The flat middle of a tea cabinet's worktop, which also holds an electric tea station. 300 a year. Datum: the panel's centre and the worktop surface.

- Surrounding frame: inner edges 700 x 400 apart. Its grooves are 8 deep and 6.2 high, with their upper side 5.9 below the surface.
- Station: glass deck 230 wide, 370 front to back, 4 thick, corner radius 8. Its tray, 210 x 350 with the same corner radius, hangs 60 below. Its centre is 225 to the right. It is lowered in from above and should stand about 2 proud.
- A bead of sealant about 2 wide goes round the deck.
- Cabinet rails lie 40 below the surface, under the frame and the panel's middle.
- Load: 300 N anywhere on the free surface.
- Spilled water must not get through, and the station's opening must not change size between 30 and 70% humidity.

An opening that keeps its size rules out solid boards: 350 mm of cherry would move about 3.5 mm each way. I use 18 mm plywood faced with cherry veneer. Taken as a 100 mm strip over 400 mm, it bends about 1.2 mm under 300 N.

A 6 mm tongue runs all round, 7.6 mm long. It is gauged from the upper face, so variation in the sheet's thickness doesn't lift or sink the surface. The shoulders close on the frame and are glued, which leaves no slot for water.

The opening is 212 x 352 mm, 1 mm clear of the tray on each side. Round it a seat 2 mm deep measures 234 x 374 mm. It carries the deck's rim and leaves 2 mm for sealant. The corners of opening and seat are round, as the router leaves them.

Only 8 mm of full thickness remains at the right of the seat, so the panel needs careful handling until it is glued in.

The model, in FreeCAD:

```python
"""Top panel. Its routed shoulders are glued tight against the frame; the whole top is then sanded flush and varnished as one.

The origin is at the panel's centre on its underside; the worktop surface is at z = 18.
"""

import FreeCAD as App
import Part
from FreeCAD import Vector

WIDTH = 800
DEPTH = 500
GROOVE_D = 8
SAW_PLAY = 0.4
TOP_RAIL_W, TOP_PANEL_T = 50, 18  # mitred frame round a flush panel
TONGUE_T, TONGUE_DOWN = 6, 6  # gauged from the top face, whatever the sheet's thickness
DECK_W = 230
DECK_L = 370
DECK_R = 8
DECK_X = 225
DECK_SUNK = 2
TRAY_W = 210
TRAY_L = 350
TRAY_PLAY = 1
SEAT_PLAY = 2


def pocket(length, width, depth, radius):
    """A round-cornered cutter, sunk from the panel's top face at the deck's centre."""
    corner = Vector(DECK_X - length / 2, -width / 2, TOP_PANEL_T - depth)
    block = Part.makeBox(length, width, depth, corner)
    uprights = [e for e in block.Edges if e.BoundBox.ZLength > depth / 2]
    return block.makeFillet(radius, uprights)


field_l = WIDTH - 2 * TOP_RAIL_W
field_w = DEPTH - 2 * TOP_RAIL_W
tongue = GROOVE_D - SAW_PLAY

top = Part.makeBox(field_l, field_w, TOP_PANEL_T, Vector(-field_l / 2, -field_w / 2, 0))
top = top.fuse(
    Part.makeBox(
        field_l + 2 * tongue,
        field_w + 2 * tongue,
        TONGUE_T,
        Vector(-field_l / 2 - tongue, -field_w / 2 - tongue, TOP_PANEL_T - TONGUE_DOWN - TONGUE_T),
    )
)

# deck seat
top = top.cut(pocket(DECK_W + 2 * SEAT_PLAY, DECK_L + 2 * SEAT_PLAY, DECK_SUNK, DECK_R + SEAT_PLAY))
# tray opening
top = top.cut(pocket(TRAY_W + 2 * TRAY_PLAY, TRAY_L + 2 * TRAY_PLAY, TOP_PANEL_T, DECK_R + TRAY_PLAY))

result = top.removeSplitter()
Part.show(result)
```
